The rotating output half of a cycloidal reducer carries a robot arm (833 N m in a stop, 882 N m tilting) and reaches through two discs to a rear flange 21 mm behind its inner face, the datum; the discs leave six 18.5 mm holes at 33 mm radius, at 50, 90, 130, 230, 270 and 310 degrees, and orbit by 0.9 mm. In front of the datum lie a 90 mm bearing bore from 0 to 12.5 mm, a seal lip on 105 mm from 14.3 to 21.3, two 28 mm bearing cups at 27.5 mm on the X axis from 2.5 to 10.5, each backed by a 1.2 mm circlip, two 42.75 mm gears above them from 16 to 22, and a central 17.25 mm pinion. At 26.5 mm the arm centres on the 105 mm rim with six M10 bolts, at 90 and 270 degrees on 32.5 mm radius and 35 degrees either side on 36 mm; 12,000 a year.

I make the six posts in one piece with the body, so the only joint is at their far ends. They are 16 mm thick, which leaves 0.35 mm in the discs' holes beyond the orbit. Half the stop torque puts 2.1 kN on each, about 60 MPa in bending.

The steel is 42CrMo4, forged with ridges from which the posts are milled, then tempered to 32 HRC, enough for the slow seal track. Four posts are tapped M8 and two have taper pin holes, one 1 mm nearer the axis so the rear flange fits one way only. Bearing seats are ground with that flange pinned on.

The gears lie in a pocket of two 45 mm lobes and a 32 mm centre. It is 11.5 mm deep and leaves 1 mm under them. Below its floor, 3.3 mm of steel backs each circlip. The cup bores are 27.98 mm, a tight fit, since play there would be backlash.

The part in build123d (millimetres):

```python
"""Output carrier."""

from math import acos, cos, hypot, radians, sin, tan
from build123d import *

MODULE = 1.25
PINION_TEETH = 11
GEAR_TEETH = 33
CRANK_R = MODULE * (PINION_TEETH + GEAR_TEETH) / 2
BAND_H = 20
SHAFT_WAY = 22
MAIN_BORE = 90
MAIN_W = 13
MAIN_STEP = 0.5
TAPER_OD = 28
TAPER_W = 10
WASHER_T = 1
MAIN_SEAT = MAIN_BORE + 0.025
CUP_SEAT = TAPER_OD - 0.02  # N6: any play here would be backlash at the output
BORE_CLIP = (29.4, 1.3, 1.2, 2.9, 4.8, 2)  # DIN 472 28 x 1.2
M8 = (8, 1.25, 9, 14)
M10 = (10, 1.5, 11, 18)
BREAK = 0.3
LEAD_IN = 0.5
RELIEF_W, RELIEF_DEPTH = 2, 0.5  # at each ground shoulder
CARRIER_D, CARRIER_H, CARRIER_CHAMFER = 105, 26.5, 1.2
POCKET_D, RECESS_D, RECESS_CHAMFER, POCKET_BLEND = 45, 32, 1.5, 1.5
POCKET_DEPTH = 11.5
OUTPUT_MID_R, OUTPUT_SIDE_R, OUTPUT_SPREAD, OUTPUT_SINK = 32.5, 36, 35, 10.6
OUTPUT_DEPTH = 17
POST_D, POST_H, POST_R, POST_SPREAD, POST_THREAD = 16, BAND_H + 2 * MAIN_STEP, 33, 40, 18.5
DOWEL_D, DOWEL_L, DOWEL_TAPER, DOWEL_GRIP, DOWEL_DEPTH = 8, 24, 1 / 50, 0.01, 14  # ISO 8736 taper pins, drawn by an M5 screw
DOWEL_OFFSET = 1  # one pin stands nearer the axis, so the pair goes together one way only
CAM_W = BAND_H / 2
CUP_BACK = CAM_W + WASHER_T + TAPER_W  # from the mid plane to the far face of a tapered bearing
CARRIER_GROOVE_Z = CUP_BACK + BORE_CLIP[2] - BORE_CLIP[1] - POST_H / 2  # the preload holds each circlip against its groove's outer wall


def polar(radius, angle):
    return radius * cos(radians(angle)), radius * sin(radians(angle))


def dowel_hole(height):
    """The diameter of a taper pin's hole at that height above the joint between the carrier's halves."""
    return DOWEL_D - DOWEL_GRIP + (DOWEL_L / 2 - height) * DOWEL_TAPER


CRANKS = [polar(CRANK_R, a) for a in (0, 180)]
DOWEL_POSTS = [polar(POST_R, a) for a in (90, 270)]
DOWELS = [polar(POST_R, 90), polar(POST_R - DOWEL_OFFSET, 270)]
SCREW_POSTS = [polar(POST_R, a + s) for a in (90, 270) for s in (-POST_SPREAD, POST_SPREAD)]
OUTPUT_HOLES = [polar(OUTPUT_SIDE_R if s else OUTPUT_MID_R, a + s) for a in (90, 270) for s in (-OUTPUT_SPREAD, 0, OUTPUT_SPREAD)]
CARRIER_OUTSIDE = [
    (MAIN_SEAT, 0, LEAD_IN), (MAIN_SEAT, MAIN_W - MAIN_STEP), (CARRIER_D, MAIN_W - MAIN_STEP, BREAK), (CARRIER_D, CARRIER_H, CARRIER_CHAMFER)]
CARRIER_INSIDE = [
    (SHAFT_WAY, 0), (SHAFT_WAY, CARRIER_H - POCKET_DEPTH), (RECESS_D, CARRIER_H - POCKET_DEPTH), (RECESS_D, CARRIER_H, RECESS_CHAMFER)]


def trace(outline):
    """A closed outline with its corners worked out: (radius, height, centre of the arc that ends there or None)."""
    corners, points = [Vector(c[0] / 2, c[1]) for c in outline], []
    for k, (corner, (_, _, *edge)) in enumerate(zip(corners, outline)):
        if not edge:
            points.append((corner.X, corner.Y, None))
            continue
        back, on = (corners[k - 1] - corner).normalized(), (corners[(k + 1) % len(corners)] - corner).normalized()
        half, rounded = acos(back.dot(on)) / 2, edge[0] == "R"
        leg = edge[1] / tan(half) if rounded else edge[0]
        start, end, centre = corner + back * leg, corner + on * leg, corner + (back + on).normalized() * (leg / cos(half))
        points += [(start.X, start.Y, None), (end.X, end.Y, (centre.X, centre.Y) if rounded else None)]
    return points


def half_section(outside, inside=None):
    """The sketch on XZ between two outlines, or between one outline and the axis."""
    points = trace(outside + (inside or [(0, outside[0][1]), (0, outside[-1][1])])[::-1])
    with BuildSketch(Plane.XZ) as section:
        with BuildLine():
            for (r0, z0, _), (r1, z1, centre) in zip(points, points[1:] + points[:1]):
                if centre:
                    left = (r0 - centre[0]) * (z1 - centre[1]) > (z0 - centre[1]) * (r1 - centre[0])
                    RadiusArc((r0, z0), (r1, z1), hypot(r0 - centre[0], z0 - centre[1]) * (-1 if left else 1))
                else:
                    Line((r0, z0), (r1, z1))
        make_face()
    return section.sketch


def relief(d, z, way):
    """The outline of a grinding relief, from the seat to its shoulder at z; way is 1 if the seat lies above the shoulder."""
    root = d - 2 * RELIEF_DEPTH
    return [(d + 2 * RELIEF_DEPTH, z + way * 1.4 * RELIEF_W), (root, z + way * 0.6 * RELIEF_W), (root, z, "R", RELIEF_DEPTH), (d + 2 * RELIEF_DEPTH, z)]


def relief_section(d, z, way):
    outline = relief(d, z, way)
    return half_section(outline[:2], outline[:1:-1])


def taper_hole(mouth, end):
    """The room of a taper pin between two heights above the joint, with a lead-in at its mouth."""
    with BuildPart() as hole:
        revolve(half_section([(dowel_hole(mouth) + 2 * BREAK, mouth), (dowel_hole(mouth + BREAK), mouth + BREAK), (dowel_hole(end), end)]), Axis.Z)
    return hole.part


with BuildPart() as carrier:
    revolve(half_section(CARRIER_OUTSIDE, CARRIER_INSIDE), Axis.Z)
    revolve(relief_section(MAIN_SEAT, MAIN_W - MAIN_STEP, -1), Axis.Z, mode=Mode.SUBTRACT)
    # Six posts reach through the discs
    with BuildSketch():
        with Locations(SCREW_POSTS + DOWEL_POSTS):
            Circle(POST_D / 2)
    extrude(amount=-POST_H)
    chamfer(carrier.edges().group_by(Axis.Z)[0], LEAD_IN)
    # Gear pocket, open to the grease: the robot's arm closes and seals it
    with BuildSketch(Plane.XY.offset(CARRIER_H)) as pocket:
        Circle(RECESS_D / 2)
        with Locations(CRANKS):
            Circle(POCKET_D / 2)
        fillet([v for v in pocket.vertices() if abs(v.Y) > POCKET_BLEND], POCKET_BLEND)
    extrude(amount=-POCKET_DEPTH, mode=Mode.SUBTRACT)
    # Seats and circlip grooves of the crank bearings, in line with the hold flange's
    with Locations(Plane.XY.rotated((180, 0, 0))), Locations(CRANKS):
        CounterSinkHole(CUP_SEAT / 2, CUP_SEAT / 2 + BREAK, CARRIER_H, 90)
    with BuildSketch(Plane.XY.offset(CARRIER_GROOVE_Z)):
        with Locations(CRANKS):
            Circle(BORE_CLIP[0] / 2)
    extrude(amount=BORE_CLIP[1], mode=Mode.SUBTRACT)
    # Output face: 6 x M10
    with Locations(Plane.XY.offset(CARRIER_H)), Locations(OUTPUT_HOLES):
        CounterSinkHole(M10[0] / 2, OUTPUT_SINK / 2, OUTPUT_DEPTH + 2 * M10[1], 90)
    # Screws and dowels in the posts
    with Locations(Plane.XY.rotated((180, 0, 0)).offset(POST_H)):
        with Locations(SCREW_POSTS):
            CounterSinkHole(M8[0] / 2, M8[0] / 2 + BREAK, POST_THREAD + 2 * M8[1], 90)
    with Locations(Plane.XY.offset(-POST_H)), Locations(DOWELS):
        add(taper_hole(0, DOWEL_DEPTH), mode=Mode.SUBTRACT)

result = carrier.part
```
